Outer half of a folding drone arm's hinge; 6,000 a year. Datum: the plane where both halves meet, on the arm's axis, z outward.

- Load: 150 N upward at z = 405 mm, arm straight and locked.
- Hinge pin: 6 mm, upright, at z = 0, 16 mm to the folding side, fixed in the other half. That half's slot is 14.2 mm wide, ends at z = -13, and also holds a 0.8 mm washer and a disc spring, 0.7 mm flat and 1 mm free, both 12.5 mm across.
- Fold: 102 degrees. The other half's stop is a plane through the pin, 51 degrees from the datum plane.
- Lock nut: anodised 6061-T6, M52 x 1.5 from z = 10 to its end at 18, bore 49.5 mm behind that. It must take out all play.
- Arm tube: 40 mm outside, from z = 18.5, with level 4.1 mm holes at z = 48 and upright 4.5 mm holes at 51.
- A 15.6 x 8.2 mm plug passes through.
- Spray and daily washing.

The load bends the joint with 150 N x 0.405 m = 61 N m. I let the flat end face and the nut's thread carry that, not the pin, so the eye is 6.2 mm on a 6 mm pin and bears nothing once the nut is tight.

Nearly everything is round about the arm's axis, so it is turned from thick 6061-T6 tube, and the knuckle is then milled. The knuckle is 12.6 mm wide: with the washer it leaves 0.8 mm of the slot, which presses the disc spring and gives a folded arm some friction. A mitre at 51 degrees meets the other half's stop.

The thread runs from z = 10 to 16, with a relief behind it. The tube is bonded into a 40.2 mm socket, bolted and riveted. The 44 mm barrel round it sees 57 N m over 2,536 mm3, only 23 MPa. A 22 mm bore passes the plug. The piece is anodised all over, the thread too: bare aluminium would gall in the aluminium nut, which is undone at every folding, and corrode in the spray. The thread is cut with room for the layer, and kept greased.

The model, in CadQuery:

```python
"""Hinge tongue."""

import math
import cadquery as cq

RIVET_HOLE = 4.1
M4_CLOSE = 4.3
FOLD = 102
PIN_OFF = 16
KNUCKLE = 6.5
KNUCKLE_ROOM = 9.5
KNUCKLE_BLEND = 3.2
TONGUE_EYE = 6.2
TONGUE_W = 12.6
NOSE_D, BARREL_D, BAND_D, SOCKET_D, HOLLOW_D, WAY_D = 49.4, 44, 45.5, 40.2, 38, 22
TONGUE_L, TONGUE_BAND, TONGUE_SOCKET, TONGUE_WEB, TONGUE_BOLT, TONGUE_RIVET = 58, 42, 18, 11, 51, 48
LOCK_THREAD = 52
THREAD_FROM = 10
THREAD_TO = 16
THREAD_RELIEF = 49.5
FLANGE_D, FLANGE_FROM, FLANGE_TO, SPOT_D = 58, 18.5, 23, 10


def sin(angle):
    return math.sin(math.radians(angle))


def cos(angle):
    return math.cos(math.radians(angle))


def outline(points, plane="XZ"):
    """A closed figure; in the XZ plane, half the section of a round piece."""
    return cq.Workplane(plane).polyline(points).close()


def knuckle_outline(way):
    """A hinge half seen along its pin: end face, knuckle, and the mitre that stops the fold. way: the side that its body lies on."""
    mitre = (PIN_OFF + 30 * cos(FOLD / 2), way * 30 * sin(FOLD / 2))
    body = outline([(-40, 0), (PIN_OFF, 0), mitre, (mitre[0], way * 120), (-40, way * 120)]).extrude(NOSE_D, both=True)
    barrel = cq.Workplane("XZ").center(PIN_OFF, 0).circle(KNUCKLE).extrude(NOSE_D, both=True)

    def in_corner(edge):
        c = edge.Center()
        return abs(math.hypot(c.x - PIN_OFF, c.z) - KNUCKLE) < 0.01 and (c.x < PIN_OFF or way * c.z > 1)

    return body.union(barrel).edges("|Y").filter(in_corner).fillet(KNUCKLE_BLEND)


TONGUE_NOSE = [(NOSE_D / 2, -KNUCKLE - 0.5), (NOSE_D / 2, THREAD_FROM - (LOCK_THREAD - NOSE_D) / 2), (LOCK_THREAD / 2, THREAD_FROM), (LOCK_THREAD / 2, THREAD_TO), (THREAD_RELIEF / 2, THREAD_TO),
               (THREAD_RELIEF / 2, FLANGE_FROM), (FLANGE_D / 2 - 0.5, FLANGE_FROM), (FLANGE_D / 2, FLANGE_FROM + 0.5)]
TONGUE_OUTSIDE = [(BAND_D / 2 - 0.5, TONGUE_L), (BAND_D / 2, TONGUE_L - 0.5), (BAND_D / 2, TONGUE_BAND), (BARREL_D / 2, TONGUE_BAND - 2), (BARREL_D / 2, FLANGE_TO),
                  (FLANGE_D / 2 - 1, FLANGE_TO), (FLANGE_D / 2, FLANGE_TO - 1)]
TONGUE_INSIDE = [(SOCKET_D / 2 + 0.6, TONGUE_L), (SOCKET_D / 2, TONGUE_L - 0.6), (SOCKET_D / 2, TONGUE_SOCKET), (HOLLOW_D / 2, TONGUE_SOCKET), (HOLLOW_D / 2, TONGUE_WEB),
                 (WAY_D / 2 + 1, TONGUE_WEB), (WAY_D / 2, TONGUE_WEB - 1), (WAY_D / 2, -KNUCKLE - 0.5)]

room = cq.Workplane("XZ", origin=(PIN_OFF, -TONGUE_W / 2, 0)).circle(KNUCKLE_ROOM).extrude(NOSE_D)
eye = cq.Workplane("XZ", origin=(PIN_OFF, 0, 0)).circle(TONGUE_EYE / 2).extrude(TONGUE_W, both=True)
spot = cq.Workplane("XZ", origin=(0, -BARREL_D / 2, TONGUE_BOLT)).circle(SPOT_D / 2).extrude(5)
bolt = cq.Workplane("XZ", origin=(0, 0, TONGUE_BOLT)).circle(M4_CLOSE / 2).extrude(NOSE_D / 2, both=True)
rivet = cq.Workplane("YZ", origin=(0, 0, TONGUE_RIVET)).circle(RIVET_HOLE / 2).extrude(NOSE_D / 2, both=True)

tongue = (
    outline(TONGUE_NOSE + TONGUE_OUTSIDE[::-1] + TONGUE_INSIDE)
    .revolve(360, (0, 0, 0), (0, 1, 0))
    .intersect(knuckle_outline(1))
    .cut(room)
    .cut(room.mirror("XZ"))
    .cut(eye)
    .cut(spot)
    .cut(spot.mirror("XZ"))
    .cut(bolt)
    .cut(rivet)
)

result = tongue
```
